Two parallel steel tubes form the lifting frame of a stall gate, with an air cylinder moving lengthwise between them. They need a tie partway along, so that they don't rack against each other.

The tubes are 33.7 mm, 120 mm apart between axes. In the plane of the tie, with the middle between the axes as datum: the cylinder's caps are 54 mm wide and reach 20 mm above the axes' plane. A valve on top of the cylinder, 20 mm wide, reaches 60 mm above it as it passes. Everything below that plane must stay open. There is free air above.

The cylinder pushes almost along the tubes, within about 5°. At worst, all of its 670 N lands on one tube, and the tie must pass half of it to the other. The frame stands in wet barn air. 400 a year.

With the space between and below the tubes taken, the tie has to go over the top. It is an arch, laser-cut from 10 mm S235, welded on edge, square to the tubes, and galvanised with them. Its feet are cut to the tubes' radius, so they locate themselves.

The opening is 66 mm high, which leaves 6 mm over the valve. It narrows from about 95 mm, where the legs leave the tubes, to 28 mm at the top, still wider than the valve. The band above it is 16 mm deep.

In the plate's own plane, 335 N would bend each leg most just above its tube, 52 mm from the middle: 17.4 N m. The leg is about 12.7 mm wide there, so 10 × 12.7² / 6 = 269 mm³ and 65 MPa. But the force runs almost along the tubes, and bends the plate on its flat. Measured along the leg, the middle of the band is 78 mm from that section: 26.1 N m, if the band's stiffness in twist is left out. A 6 mm plate has only 12.7 × 6² / 6 = 76 mm³ there, which gives about 340 MPa, and S235 yields at 235 MPa. So the plate is 10 mm thick: 12.7 × 10² / 6 = 212 mm³ and 123 MPa. The outer corners at the top are rounded to 15 mm.

The part in CadQuery (millimetres):

```python
"""Bridge. Ties the lifting tubes, and arches over the cylinder that passes between them."""

import cadquery as cq

RIM_D = 33.7
LIFT_Y = 60
BRIDGE_T = 10  # the force runs along the tubes, and bends the plate on its flat
BRIDGE_RISE = 82
BRIDGE_BAND = 16

top = BRIDGE_RISE - BRIDGE_BAND
bridge = (
    cq.Workplane("XY")
    .polyline([(-LIFT_Y - 8, 0), (LIFT_Y + 8, 0), (22, BRIDGE_RISE), (-22, BRIDGE_RISE)])
    .close()
    .extrude(BRIDGE_T)
    .edges("|Z and >Y")
    .fillet(15)
    .polyline([(-LIFT_Y + 6, 0), (LIFT_Y - 6, 0), (14, top), (-14, top)])
    .close()
    .cutBlind(BRIDGE_T)
    .pushPoints([(-LIFT_Y, 0), (LIFT_Y, 0)])
    .circle(RIM_D / 2)
    .cutBlind(BRIDGE_T)
)

result = bridge
```
